Two of these carry the rear ends of the arms that raise and lower a mower's cutting deck, 60,000 a year, in wet clippings. From the lower hinge pin's middle, x forward and z up, 5 mm headed pins 35 mm long lie along y at z = 0 and z = 32, each through an arm's eye 8 mm wide and 13 mm across that swings 8° both ways; above, at z = 44, is a flat plastic ceiling with holes for 3.5 mm screws at (-9, ±11.5) and with 4 mm pegs that point down at (1, ±11.5), and the well round the block is 40 mm wide with its rear wall at x = -18. The worst load is 120 N along x on the upper pin, when the height knob is forced against its stop.

The block must hold two pins in line and stay stiff when wet, so it is moulded in glass-filled nylon. It is 36 mm wide, 25.5 mm long and 52 mm high, and fits the well.

A slot 9.8 mm wide at its mouth, open to the front and below, takes the arms' eyes. Its sides draw in by 0.6° each toward the roof, so the lower eye has 0.8 mm on each side, and the upper one 0.47 mm, or 0.4 mm at its top. The upper eye needs this room: each arm is one moulding with an eye in both blocks, 116 mm apart, and 0.2% of stray shrinkage or swelling moves each eye by 0.12 mm. A slot 9.2 mm wide would leave only 0.1 mm beside the eye's top, and the eye could rub. Beside the slot the block is hollow, so that it cools more evenly: its outer walls are about 2 mm thick, and the inner ones grow from 1.9 mm at the mouth to 3 mm under the roof. Each pin passes four of these walls. The inner two carry the load: 60 N on 5 × 2.8 mm at the upper pin is 4.3 MPa, which is low for this material.

The pins' bores are 4.96 mm, a tight fit, with a lead-in at the outer faces. The 2.4 mm roof has two screw holes and two holes for the pegs, which place the block and take the sideways push. The front leans by 3.5° where the mould's halves shut over the slot's mouth, and a slide on each side forms the bores.

CAD program (build123d, mm):

```python
"""Hinge block. About the lower hinge pin's middle."""

import math
from build123d import *

DRAFT, RIB_DRAFT, SHUT_OFF = 1, 0.6, 3.5  # degrees; the last where steel shuts on steel
LEAD_IN = 0.5
THIN_WALL = 2.4  # small mouldings
THIN_COVE = THIN_WALL / 2
ROOT = 0.6
CLEAR = {2.9: 3.2, 3: 3.4, 3.5: 3.9, 4.2: 4.6}
HINGE_CEILING = 134
LOWER_HINGE_Z = 90
UPPER_HINGE_Z = 122
ARM_EYE_WIDTH = 8
PIN_D = 5
HINGE_BLOCK, HINGE_BLOCK_Z, HINGE_SCREW, HINGE_PEG_X, HINGE_PEG_D = (-16, 9.5, -18, 18, 2), LOWER_HINGE_Z - 8, (-9, 11.5), 1, 4


def slope(degrees):
    return math.tan(math.radians(degrees))


def sides(*spots):
    return [(p[0], s * p[1], *p[2:]) for p in spots for s in (-1, 1)]


def oblong(x0, x1, y0, y1, r=0):
    return [(x0, y0, r), (x1, y0, r), (x1, y1, r), (x0, y1, r)]


def outline(corners, z=0, inset=0):
    """The closed wire through corners (x, y, radius), moved inward by inset."""
    points = [Vector(c[0], c[1], z) for c in corners]
    way = math.copysign(1, sum(a.cross(b).Z for a, b in zip(points, points[1:] + points[:1])))
    turns = []
    for k, (p, corner) in enumerate(zip(points, corners)):
        a, b = (p - points[k - 1]).normalized(), (points[(k + 1) % len(points)] - p).normalized()
        p = p + Vector(-a.Y - b.Y, a.X + b.X) * (way * inset / (1 + a.dot(b)))
        r = corner[2] if len(corner) > 2 else 0
        r = r and max(r - inset * math.copysign(1, way * a.cross(b).Z), 0.3)
        half = math.acos(a.dot(b)) / 2
        turns.append((p - a * (r * math.tan(half)), p + (b - a).normalized() * (r / math.cos(half) - r), p + b * (r * math.tan(half)), r))
    edges = []
    for turn, following in zip(turns, turns[1:] + turns[:1]):
        if turn[3]:
            edges.append(Edge.make_three_point_arc(*turn[:3]))
        edges.append(Edge.make_line(turn[2], following[0]))
    return Wire(edges)


def slab(corners, z0, z1, inset=0, draft=DRAFT, on=Plane.XY):
    """A drafted extrusion that narrows from z0 to z1."""
    return Solid.make_loft([on * outline(corners, z0, inset), on * outline(corners, z1, inset + abs(z1 - z0) * slope(draft))], ruled=True)


def post(x, y, z0, z1, d, draft=DRAFT, on=Plane.XY):
    """A round boss or core pin, d across at z0, that narrows toward z1."""
    base = Plane(on.from_local_coords((x, y, z0)), z_dir=on.z_dir * (z1 - z0))
    high = abs(z1 - z0)
    return Solid.make_cone(d / 2, d / 2 - high * slope(draft), high, base) if draft else Solid.make_cylinder(d / 2, high, base)


def hole(x, y, z0, z1, d, on=Plane.XY):
    return post(x, y, z0, z1, d, 0, on)


def turned(points):
    """A half section (r, z), revolved about z."""
    with BuildPart() as body:
        with BuildSketch(Plane.XZ):
            Polygon(*points, align=None)
        revolve(axis=Axis.Z)
    return body.part


def bore(d, z0, z1, lead_ins=(LEAD_IN, LEAD_IN)):
    """A through hole along z, chamfered at z0 and at z1."""
    r, (a, b) = d / 2, lead_ins
    return turned([(0, z0), *[(r + a, z0)] * bool(a), (r, z0 + a), (r, z1 - b), *[(r + b, z1)] * bool(b), (0, z1)])


def pin_bore(x, z, d, y0, y1):
    """Along y from y0 out to y1, where it has its lead-in."""
    return Location((x, 0, z), (-90, 0, 0)) * bore(d, y0, y1 + 0.2, (0, LEAD_IN + 0.2))


def beyond(point, way, shift=0):
    """All that lies past the plane through point, moved by shift along the way that it looks."""
    return Solid.make_cylinder(700, 700, Plane(Vector(point) + Vector(way).normalized() * shift, z_dir=way))


def pair(shape):
    return [shape, shape.mirror(Plane.XZ)]


def sharp_edges(body, inside=True):
    """The edges in which two faces meet in a sharp inside corner, or else in an outside one."""
    met, sharp = {}, ShapeList()
    for face in body.faces():
        for edge in face.edges():
            normal = face.normal_at(edge @ 0.5) if edge.length > 1e-3 else Vector()
            turn = normal.cross(met.setdefault(edge, normal)).dot(edge % 0.5) if normal.length else 0
            if turn * (-1 if inside else 1) > 0.3:
                sharp.append(edge)
    return sharp


def hinge_face(z):
    """How far a hinge block's drafted side lies from its middle, at a pin's height."""
    return HINGE_BLOCK[3] - (z - HINGE_BLOCK_Z) * slope(RIB_DRAFT)


def hinge_bores():
    return [shape for z in (LOWER_HINGE_Z, UPPER_HINGE_Z) for shape in pair(pin_bore(0, z - LOWER_HINGE_Z, PIN_D - 0.04, 0, hinge_face(z)))]


def hinge_front(inset=0):
    """All ahead of a hinge block's front, which leans so that the mould can shut over the slot's mouth."""
    return beyond((HINGE_BLOCK[1], 0, HINGE_BLOCK_Z - LOWER_HINGE_Z), (1, 0, slope(SHUT_OFF)), -inset)


low, top = HINGE_BLOCK_Z - LOWER_HINGE_Z, HINGE_CEILING - LOWER_HINGE_Z
x0, x1, _, half, corner = HINGE_BLOCK
slot = ARM_EYE_WIDTH / 2 + 0.9  # it narrows upward, and leaves 0.4 beside the upper eye's top
with BuildPart() as hinge:
    add(slab(oblong(x0, x1 + 2 * corner, -half, half, corner), low, top, 0, RIB_DRAFT))
    add(hinge_front(), mode=Mode.SUBTRACT)
    fillet(hinge.faces().sort_by(Axis.X)[-1].edges().filter_by(Axis.Y, reverse=True), corner)
    add(slab(oblong(x0 + THIN_WALL, x1 + 2, -slot, slot), low - 1, top - THIN_WALL, 0, RIB_DRAFT), mode=Mode.SUBTRACT)
    fillet(sharp_edges(hinge.part), THIN_COVE)
    add(pair(slab(oblong(x0 + 2, x1, slot + 1.9, half - 2), low - 1, top - THIN_WALL, 0, RIB_DRAFT) - hinge_front(2)), mode=Mode.SUBTRACT)
    fillet(sharp_edges(hinge.part), ROOT)  # as much as the screws' heads leave
    add(hinge_bores(), mode=Mode.SUBTRACT)
    add([hole(x, y, top - 4, top + 1, d) for x, y, d in sides((*HINGE_SCREW, CLEAR[3.5]), (HINGE_PEG_X, HINGE_SCREW[1], HINGE_PEG_D + 0.15))], mode=Mode.SUBTRACT)

result = hinge.part
```
